- Softens the ceiling of the room in which a child's palm sits, inside a hard plastic artificial hand.
- Datum: the room's rear opening, measured forward, and the hand's centre line.
- Ceiling: 21.8 above the floor. Level from 12 on the little-finger side to 15 on the thumb side, for 26 mm forward.
- Beside that it falls at 37°. The slopes stay flat for at least 14.5 mm on the little-finger side and 10.8 on the thumb side, then curve into the walls.
- The palm is 19 thick in the middle and slides in from the rear.
- Load: 0.5 kg in the fingers, 100 mm ahead of the wrist, hangs the hand on the back of the palm with about 25 N.
- Sweat, soap and water; skin contact. It wears out before the hand does, and clinics replace it.
- 100 a year.

Between a 21.8 mm room and a 19 mm palm there are 2.8 mm to share. Foam 2 mm thick leaves 19.8, enough for the hand to slide in. Self-adhesive sheet, cut flat, needs no forming and can be peeled off and replaced.

One rectangle covers the level ceiling and folds down both slopes: 27 mm in the middle, with wings of 12 and 9.5 mm. The wings spread the load, so 25 N comes to about 25 kPa over the area seen from below. They end before the slopes curve into the walls, where the sheet would lift. The folds are eased to an inside radius of 2 mm, so no crease presses on the skin.

The piece is 22.5 mm long. It starts 3 mm inside the opening, so the entering hand doesn't catch its edge, and ends at 25.5, while the ceiling is still level.

The part in CadQuery (millimetres):

```python
"""Palm liner. Self-adhesive foam sheet, laid under the room's crown and down its two slopes.
x runs from the hand's centre line toward the thumb. y = 0 is the wrist's axis, 8 mm behind the room's rear opening, and forward is -y.
z runs up from 2.4 mm below the room's floor"""

import math
import cadquery as cq

ROOM_TOP, ROOM_CROWN, ROOM_SLOPE = 24.2, (-12, 15), 37
FOAM = 2
PALM_LINER_Y = (-33.5, -11)
PALM_LINER_WINGS, PALM_LINER_R = (12, 9.5), 2  # down each slope of the room, and inside the folds


def across(y):
    """The sketch plane across the hand at y, with x and z as its axes. It looks toward the fingertips."""
    return cq.Workplane("XZ", origin=(0, y, 0))


def polar(r, angle):
    return r * math.cos(math.radians(angle)), r * math.sin(math.radians(angle))


corners = [cq.Vector(x, ROOM_TOP) for x in ROOM_CROWN]
ends = [corner + cq.Vector(*polar(wing, angle)) for corner, wing, angle in zip(corners, PALM_LINER_WINGS, (180 + ROOM_SLOPE, -ROOM_SLOPE))]
mitre = FOAM / math.cos(math.radians(ROOM_SLOPE / 2))
outer = [ends[1], corners[1], corners[0], ends[0]]
inner = [spot + cq.Vector(*polar(depth, lean * ROOM_SLOPE - 90)) for spot, depth, lean in zip(outer, (FOAM, mitre, mitre, FOAM), (-1, -0.5, 0.5, 1))]

result = (
    across(PALM_LINER_Y[1])
    .polyline([*outer, *reversed(inner)])
    .close()
    .extrude(PALM_LINER_Y[1] - PALM_LINER_Y[0])
    .edges("|Y and >>Z[-2]")
    .fillet(PALM_LINER_R)
    .edges("|Y and >Z")
    .fillet(PALM_LINER_R + FOAM)
)
```
